Behind the hinged lid of a cleaning robot, this cover closes the top of the body and carries a warning beacon with a 19 mm threaded stem, 204 mm right of centre and 86 mm back. Lengths run from the front face of a steel bulkhead and heights from the body's rim: the bulkhead's top flange is 20 mm up, with screw holes 25 mm back and 120 mm either side; two M4 pillars end 45 mm ahead, 105 mm either side and 7 mm up; the lid's rear edge is 14 mm ahead, but 56 mm ahead within 150 mm of the centre, and its top is 35 mm up. The body ends 147 mm back and is about 500 mm wide; hands lean on it, and we need 1,000 a year.

I want a top that is level with the lid and shows no screws from above. That is a shallow ABS moulding, 34.5 mm high, with 3 mm walls and 2° of draft, open downward so that the tool pulls straight.

In plan it follows the lid. A tongue 286 mm wide fills the lid's notch, with roughly 5 to 9 mm of air all along for the lid's movement. The rear corners are cut off like the body's.

Two bosses hang from the roof down to the bulkhead's flange and take 3.5 mm thread-forming screws from below. They also prop the roof when someone leans on it. The tongue would flap on those alone, so its front wall has two 4.5 mm holes for screws into the pillars, hidden once the lid is shut. Those holes lie across the tool's pull, so they are drilled afterwards. A 19.3 mm hole takes the beacon.

The model, in CadQuery:

```python
"""Rear top. The bulkhead's front face is y = 21.4 and the body's rim is z = 1000; x runs to the left and y to the rear."""

from math import radians, sqrt, tan
import cadquery as cq

SIDES = (1, -1)
CLEAR = {3: 3.4, 4: 4.5, 5: 5.5, 6: 6.6, 8: 9}  # ISO 273 medium
PILOT, BOSS_D = 2.8, 7  # for 3.5 thread-forming screws
WALL = 3
HEIGHT = 1035
RIM_Z = 1000
BACK_Y = 168
BACK_CHAMFER = 22
LID_BACK = 7
LID_NOTCH = (150, -35)
LID_GAP = 7
BEACON_AT = (-204, 107)
BULKHEAD_TOP = 1020


def slant(angle):
    return tan(radians(angle))


TOP_SCREWS = [(s * 120, 46) for s in SIDES]
TONGUE_SCREWS = [(s * 105, 1007) for s in SIDES]


def outline(points):
    """A closed sketch through corners (u, v, radius)."""
    corners = [p[:2] for p in points]
    sketch = cq.Sketch().polygon(corners + corners[:1])
    for u, v, radius in points:
        sketch = sketch.reset().vertices(cq.NearestToPointSelector((u, v, 0))).fillet(radius)
    return sketch.reset()


def both_halves(points):
    return points + [(-p[0], *p[1:]) for p in reversed(points)]


def screw_bosses(seats, z, reach, within, d=BOSS_D, taper=0.6):
    """Drafted bosses that rise from seats into a wall."""
    boss = cq.Solid.makeCone(d / 2, d / 2 + reach * slant(taper), reach)
    bosses = cq.Workplane("XY", origin=(0, 0, z)).pushPoints(seats).eachpoint(boss)
    return within.intersect(bosses)


def top_body(inset):
    front, tongue_x, tongue_y = LID_BACK + LID_GAP - 1 + inset, LID_NOTCH[0] - LID_GAP - inset, LID_NOTCH[1] + LID_GAP + 1 + inset
    back, corner = BACK_Y + 1 - inset, BACK_CHAMFER - inset * (2 - sqrt(2))
    plan = [(tongue_x, tongue_y, 22 - inset), (tongue_x, front, 5 + inset), (253 - inset, front, 10 - inset), (250 - inset, back - corner, 14 - inset), (250 - inset - corner, back, 14 - inset)]
    return (
        cq.Workplane("XY", origin=(0, 0, RIM_Z + 0.5))
        .placeSketch(outline(both_halves(plan)))
        .extrude(HEIGHT - RIM_Z - 0.5 - inset, taper=2)
        .faces(">Z")
        .edges()
        .fillet(7 - inset)
    )


pilots = cq.Workplane("XY", origin=(0, 0, BULKHEAD_TOP - 1)).pushPoints(TOP_SCREWS).circle(PILOT / 2).extrude(13)
beacon = cq.Workplane("XY", origin=(0, 0, HEIGHT - 5)).center(*BEACON_AT).circle(19.3 / 2).extrude(6)
tongue_holes = cq.Workplane("XZ", origin=(0, -21.9, 0)).pushPoints(TONGUE_SCREWS).circle(CLEAR[4] / 2).extrude(6)

result = (
    top_body(0)
    .cut(top_body(WALL))
    .union(screw_bosses(TOP_SCREWS, BULKHEAD_TOP, 20, top_body(WALL / 2)))
    .cut(pilots)
    .cut(beacon)
    .cut(tongue_holes)
)
```
